- Keeps a pump's piston in its cylinder and guides the piston's stem, in a hand-held oil sprayer.
- Cylinder mouth: PP, 9.8 mm bore, 2.1 mm deep down to a ledge (the datum). The ledge's inner edge is 8.7 mm across.
- Piston: its head, 7.7 mm across, comes up to the ledge's level at rest. Its stem is 6.0 to 6.14 mm.
- Load: a return spring holds the head up with 12 N, and throws it up after each stroke.
- Air behind the head must get in and out at every stroke.
- At full stroke a cap comes down to 2.6 mm above the ledge.
- Fitted for good after the piston; no glue. Oil, and washing at 70 °C.
- 200,000 a year.

This is a plain ring, and its fastening decides it. In PP, like the cylinder, it can be shear-welded: 10.05 mm across in a 9.8 mm bore, with a 0.3 mm chamfer below as lead-in. It is 2.1 mm high, so it ends flush with the mouth and 0.5 below the cap at full stroke. The weld has some 55 mm² against 12 N, far more than it needs.

The hole is 6.34 mm. It clears the stem by 0.1 to 0.17 all round, close enough to guide it, and leaves about 0.7 mm of ledge over the piston's head.

That head would close the hole at rest, so a 1.2 mm slot crosses it, 7.8 mm long. It reaches just past the head's edge and lets air through.

The mould parts at the top face, with one core pin for hole and slot.

The part in OpenSCAD (millimetres):

```openscad
// Retainer.

$fn = 96;

WELD = 0.25;
LEAD = 0.3;
RETAINER_D = 9.8;
RETAINER_H = 2.1;
STEM_D = 6;

eps = 0.01;

module slot(length, width) {
    hull()
        for (x = [-1, 1] * (length - width) / 2)
            translate([x, 0])
                circle(d = width);
}

module body() {
    r = (RETAINER_D + WELD) / 2;
    rotate_extrude()
        polygon([
            [0, 0],
            [r - LEAD, 0],
            [r, LEAD],
            [r, RETAINER_H],
            [0, RETAINER_H]
        ]);
}

module retainer() {
    difference() {
        body();
        translate([0, 0, -eps])
            linear_extrude(RETAINER_H + 2 * eps) {
                circle(d = STEM_D + 2 * 0.17);
                slot(STEM_D + 1.8, 1.2);  // lets the air out from behind the piston
            }
    }
}

retainer();
```
